Live part of a 60 A single-pole cam connector. Datum: the face that meets the female contact; forward is into it.
- Socket: 17.5 bore, 23 deep. A button with a 6 mm head stands 2 proud of the bore, centred 11.5 in.
- A clockwise turn of at most 180 degrees must draw the faces together, take up the play and hold by friction.
- Nose diameter fixed at 17.3.
- Rubber grip behind the face: 24.1 bore, with 63 mm of length for the contact. An M8 screw enters from the side, 20.5 behind the face, to 2.5 from the axis.
- Lead from behind: 21 mm² of strands in a 30 mm long copper shim with two 1.2 mm wire tails, for an 8.8 bore. Two M10 x 10 set screws stop 0.8 from the axis.
- 15,000 a year.

Current, threads and a fine cam all suit free-cutting brass, turned from both ends and then milled.

The nose is 21 mm long, 2 mm short of the socket's floor, so the faces meet first. A flat 6.4 mm from the axis lets the button past. Behind the nose's head runs a groove 7 mm wide. Its floor is a circle set 0.6 mm off centre, so it rises by that much in the last quarter turn and wedges the nose at 150 degrees. The slope is 0.6/6.85, or 5 degrees; the flank that draws the faces together slants by 4. Brass on brass holds at both.

A 0.8 mm slit, 26 deep, lets the nose give a little under the wedge. About 150 mm² of neck remains, 0.4 A/mm².

The body is 24 mm thick. Its cable bore is 34 deep, with the set screws 10 and 25 mm from the rear, each with about 6 mm of thread engaged.

CAD program (CadQuery, mm):

```python
"""Male contact. Z points forward along the axis, from an origin 12 mm behind the face; X points to the screws."""

from math import cos, radians, sin, tan
import cadquery as cq

RETAIN_Z = -8.5
RETAIN_D = 8
CONTACT_D = 24
CONTACT_BACK = -51
MALE_FACE = 12
NOSE_D = 17.3
NOSE_L = 21
NOSE_FLAT = 6.4
NOSE_ROUND = 2
SOCKET_D = 17.5
SLIT_W, NOSE_SLIT = 0.8, 26
BUTTON_IN = 11.5
BUTTON_HEAD_D = 6
BUTTON_PROUD = 2
CAM_LOCK, CAM_THROW, CAM_SLANT, CAM_W, CAM_START, CAM_END = 150, 0.6, 4, 7, 20, 215
CAM_R, FLAT_Z = SOCKET_D - NOSE_D / 2 - BUTTON_PROUD, MALE_FACE + BUTTON_IN - BUTTON_HEAD_D / 2 - 0.3
CAM_PLANE = cq.Plane(
    cq.Location((0, 0, MALE_FACE + BUTTON_IN), (0, 0, 1), -CAM_LOCK)
    * cq.Location((0, 0, 0), (1, 0, 0), CAM_SLANT)
)  # X points to the locked button
CABLE_BORE_D = 8.8
CABLE_BORE_L = 34
SET_D = 10
SET_Z = (-26, -41)
SET_TAP = -0.6
SET_DRILL = -2.85
SET_DRILL_D = 8.5
RETAIN_TAP_L, RETAIN_DRILL_D, RETAIN_DRILL_L = 12, 6.8, 15


def rod(d, start, end):
    return cq.Workplane("XY", origin=(0, 0, start)).circle(d / 2).extrude(end - start)


def drilled(d, start, end, point=140):
    tip = end + (1 if end > start else -1) * d / 2 / tan(radians(point / 2))
    return (
        cq.Workplane("XZ")
        .polyline([(0, start), (d / 2, start), (d / 2, end), (0, tip)])
        .close()
        .revolve(360, (0, 0, 0), (0, 1, 0))
    )


def across(tool, z):
    """Turns Z into X, at that height."""
    return tool.rotate((0, 0, 0), (0, 1, 0), 90).translate((0, 0, z))


def cam_contact():
    r = CONTACT_D / 2
    contact = (
        cq.Workplane("XY", origin=(0, 0, CONTACT_BACK))
        .circle(r)
        .extrude(MALE_FACE - CONTACT_BACK)
        .edges("%CIRCLE")
        .chamfer(0.5)
    )
    nose = rod(NOSE_D, MALE_FACE - 1, MALE_FACE + NOSE_L).faces(">Z").edges().fillet(NOSE_ROUND)
    contact = contact.union(nose).cut(drilled(CABLE_BORE_D, CONTACT_BACK, CONTACT_BACK + CABLE_BORE_L))
    for z in SET_Z:
        contact = contact.cut(across(rod(SET_D, SET_TAP, r), z))
        contact = contact.cut(across(drilled(SET_DRILL_D, r, SET_DRILL), z))
    contact = contact.cut(across(rod(RETAIN_D, r - RETAIN_TAP_L, r), RETAIN_Z))
    return contact.cut(across(drilled(RETAIN_DRILL_D, r, r - RETAIN_DRILL_L), RETAIN_Z))


def cam_floor(plane):
    """The way of the button, in the cam's plane: in from the flat, round the eccentric and out."""
    first, last = radians(CAM_LOCK - CAM_START), radians(CAM_LOCK - CAM_END)

    def at(angle, along=0):
        return (
            CAM_R * cos(angle) + along * sin(angle),
            CAM_R * sin(angle) - along * cos(angle) - CAM_THROW,
        )

    return (
        plane.moveTo(*at(first, -NOSE_D))
        .lineTo(*at(first))
        .threePointArc(at((first + last) / 2), at(last))
        .lineTo(*at(last, NOSE_D))
        .close()
    )


r, tip = CONTACT_D / 2, MALE_FACE + NOSE_L

flat = cq.Workplane("XY", origin=(NOSE_FLAT, 0, FLAT_Z)).box(r, CONTACT_D, NOSE_L, centered=(False, True, False))

cam_top = cq.Workplane(CAM_PLANE).workplane(offset=BUTTON_HEAD_D / 2)
cam = cam_top.circle(r).extrude(-CAM_W).cut(cam_floor(cam_top).extrude(-CAM_W))

slit = cq.Workplane("XY", origin=(0, 0, tip)).box(SLIT_W, CONTACT_D + 2, 2 * NOSE_SLIT)

result = cam_contact().cut(flat).cut(cam).cut(slit)
```
